This piece closes the end of a prosthetic shoulder's axle and holds a spring-loaded clutch together. The datum is the axle's end face, which has an M4 thread on its axis, 10 mm deep.

- A hard shim lies on that face, 6 mm inside, 12 mm outside and 0.5 mm thick.
- Round the axle is a sleeve. Its end is level with the shim's top, is 14 mm inside and 15.6 mm outside, and pushes outward with 2000 N.
- Round the sleeve turns a bearing bush, 18 mm outside, which ends 0.55 mm below the shim's top.

The screw is tightened to about 3500 N. The piece faces the wearer's clothes and comes off whenever the clutch is set. Quantity: one a year.

Shim and sleeve end at the same height, so the inner face can be one plain turned plane. The sleeve presses on it with 2000 N / 37 mm² = 54 MPa, which 7075 aluminium bears easily.

I make it 24 mm across, so that it covers the end of the 18 mm bush while staying 0.55 mm clear of it. A countersunk M4 screw leaves nothing standing out towards the clothes. Its countersink is 2.3 mm deep, so a thickness of 3.5 mm keeps 1.2 mm of full-size hole under the head. The outer edge has a 1 mm bevel for the same reason as the flush head. The piece is turned and anodised. One screw releases it for setting the clutch.

The part in CadQuery (millimetres):

```python
"""Axle washer. z = 0 is its inner face, which lies on the shim, 0.5 mm outside the axle's end face; z points outward, to the screw's head."""

import cadquery as cq

CLEAR = {1.6: 1.8, 2: 2.2, 2.5: 2.7, 3: 3.3, 4: 4.4, 5: 5.3}
SINK = 2.24  # countersink for ISO 10642, in screw diameters

AXLE_WASHER_OUT = [(24, 0), (24, 2.5), (22, 3.5)]

washer = (
    cq.Workplane("XZ")
    .polyline([(0, 0), *[(d / 2, z) for d, z in AXLE_WASHER_OUT], (0, 3.5)])
    .close()
    .revolve(360, (0, 0), (0, 1))
    .faces(">Z")
    .workplane(origin=(0, 0, 3.5))
    .cskHole(CLEAR[4], SINK * 4, 90)
)

result = washer
```
